A small servo body, open below, needs a closure that also backs up what is inside. With z from the servo's underside and x from its middle, the body's rim is at z = 1.8, about 29.1 x 11.8 mm outside with 1 mm walls, and the servo must pass a 29.5 x 12.2 mm cut-out. Four 1.4 mm screws at x = ±13.1, y = ±4.4 clamp the closure; their heads are 2.4 mm across and fill z = 0 to 0.9. Above the rim they run in columns that fill the body's corners and reach 1.55 mm inward from each screw's axis, along x and y.

A circuit board, on which the motor stands, has its underside at z = 2.4, with solder legs hanging 0.6 mm below. A 9 mm square sensor at x = 4.7 needs support at z = 6.6, past board notches 2 mm long that start at y = ±3.9. In the +x end wall, a slot 5.2 wide, open at the rim, holds a rubber grommet 5.2 wide and 2.8 high, centred at z = 5.5, which must be squeezed from below onto the lead's cores. The moulds have no slides; 100,000 a year.

All four jobs, closing, carrying the board, backing the sensor and squeezing the grommet, act upward from one plate, so one PA6-GF30 moulding does them with a straight-opening tool.

The plate runs from z = 0.5 to 1.8. Its floor is hollowed to z = 1.3, which leaves 1.1 mm under the board and 0.5 mm under the hanging legs. The corners are stepped up to z = 0.9 to seat the screw heads, with 0.9 mm of plastic above each.

A lip enters the body with 0.05 mm of play and ends 0.05 mm under the board, so it locates the cover and keeps the board from sinking. Two posts, 1.6 x 0.8 mm, pass the notches and end at z = 6.6 under the sensor. A tongue rises to z = 4.45 in the end wall; the grommet's free underside is at 4.1, so it is squeezed by 0.35 mm. The rim stands 0.1 mm outside the nominal 29 x 11.7 mm case, 29.2 x 11.9 mm in all, and still passes the cut-out.

The model, in build123d:

```python
"""Bottom cover."""

from math import radians, tan
from build123d import *

CASE_L, CASE_W, CORNER_R = 29, 11.7, 1.2
WALL, RIB, DRAFT = 1, 0.8, 0.5
LIP_PLAY = 0.05
BASE_Z, SEAT_Z, LOW_SEAM_Z, TOP_SEAM_Z = 0.5, 0.9, 1.8, 17.3
EDGE_R = 0.2
BASE_PROUD = 0.1
SCREW_X = 13.1
SCREW_Y = 4.4
HEAD_SEAT_R = 1.6
SCREW_HOLE_D = 1.5
COLUMN_R = 1.55
SCREWS = [(i * SCREW_X, j * SCREW_Y) for i in (-1, 1) for j in (-1, 1)]
DECK_Z = 16.2
DECK_T = 0.8
OUTPUT_X = 4.7
MOTOR_L = 12
MOTOR_Z = DECK_Z - DECK_T
MOTOR_STEP_H = 0.2
POT_H = 4
POT_Z = 10.6
POST_L = 1.6
BOARD_T = 0.8
BOARD_Z = MOTOR_Z - MOTOR_L - MOTOR_STEP_H - BOARD_T
LEDGE_T = 0.9
LEAD_Z = 5.5
GROMMET_W = 5.2
GROMMET_H = 2.8
GROMMET_SQUEEZE = 0.35
SWELL = (TOP_SEAM_Z - LOW_SEAM_Z) / 2 * tan(radians(DRAFT))  # the servo body is drafted about its half height


def up(z):
    return Plane.XY.offset(z)


def case_outline(inset=0):
    with BuildSketch() as outline:
        RectangleRounded(CASE_L - 2 * inset, CASE_W - 2 * inset, max(CORNER_R - inset, 0.4))
    return outline.sketch


def corners(r):
    """The four corners of the case, each reaching r past its screw."""
    with BuildSketch() as outline:
        with GridLocations(2 * (SCREW_X + WALL), 2 * (SCREW_Y + WALL), 2, 2):
            RectangleRounded(2 * (r + WALL), 2 * (r + WALL), r)
    return outline.sketch


def room_outline(inset, column_r):
    """The inside of the case, with a screw column standing in each corner."""
    with BuildSketch() as outline:
        Rectangle(CASE_L - 2 * inset, CASE_W - 2 * inset)
        add(corners(column_r), mode=Mode.SUBTRACT)
    return outline.sketch


def drafted(sketch, z0, z1, angle=DRAFT):
    """An outline drawn from z0 to z1, narrowing by the mould's draft."""
    with BuildPart() as prism:
        extrude(up(z0) * sketch, amount=z1 - z0, dir=(0, 0, 1))
        draft(prism.faces().filter_by(Plane.XY, reverse=True), up(z0), angle if z1 > z0 else -angle)
    return prism.part


def eased(body, end=-1):
    """The body with the edges of its top face (or, at end 0, its bottom face) rounded."""
    with BuildPart() as rounded:
        add(body)
        fillet(rounded.faces().sort_by(Axis.Z)[end].edges(), EDGE_R)
    return rounded.part


def blocks(length, width, places):
    with BuildSketch() as outline:
        with Locations(*places):
            Rectangle(length, width)
    return outline.sketch


inset, column, lip_z, floor_z = WALL - SWELL + LIP_PLAY, COLUMN_R + LIP_PLAY, BOARD_Z - LIP_PLAY, BASE_Z + RIB
with BuildPart() as cover:
    add(eased(drafted(case_outline(-BASE_PROUD), LOW_SEAM_Z, BASE_Z), 0))
    add([drafted(corner, SEAT_Z, BASE_Z, -20) for corner in corners(HEAD_SEAT_R).faces()], mode=Mode.SUBTRACT)
    # The lip enters the servo body and keeps board and motor from sinking
    add(drafted(room_outline(inset, column), LOW_SEAM_Z, lip_z))
    add(drafted(room_outline(inset + RIB, column + RIB), lip_z, floor_z), mode=Mode.SUBTRACT)
    # Two posts pass the board and carry the sensor
    for side in -1, 1:
        add(drafted(blocks(POST_L, RIB, [(OUTPUT_X, side * (CASE_W / 2 - inset - LIP_PLAY - RIB / 2))]), floor_z, POT_Z - POT_H))
    # The tongue shuts the lead slot and squeezes the grommet onto the cores
    add(drafted(blocks(inset, GROMMET_W - 2 * LIP_PLAY, [((CASE_L - inset) / 2, 0)]), LOW_SEAM_Z, LEAD_Z - GROMMET_H / 2 + GROMMET_SQUEEZE))
    add(drafted(blocks(LEDGE_T, GROMMET_W - 2 * LIP_PLAY, [(CASE_L / 2 - inset, 0)]), LOW_SEAM_Z, lip_z))
    with Locations(*[(x, y, LOW_SEAM_Z) for x, y in SCREWS]):
        Hole(SCREW_HOLE_D / 2, LOW_SEAM_Z - SEAT_Z)

result = cover.part
```
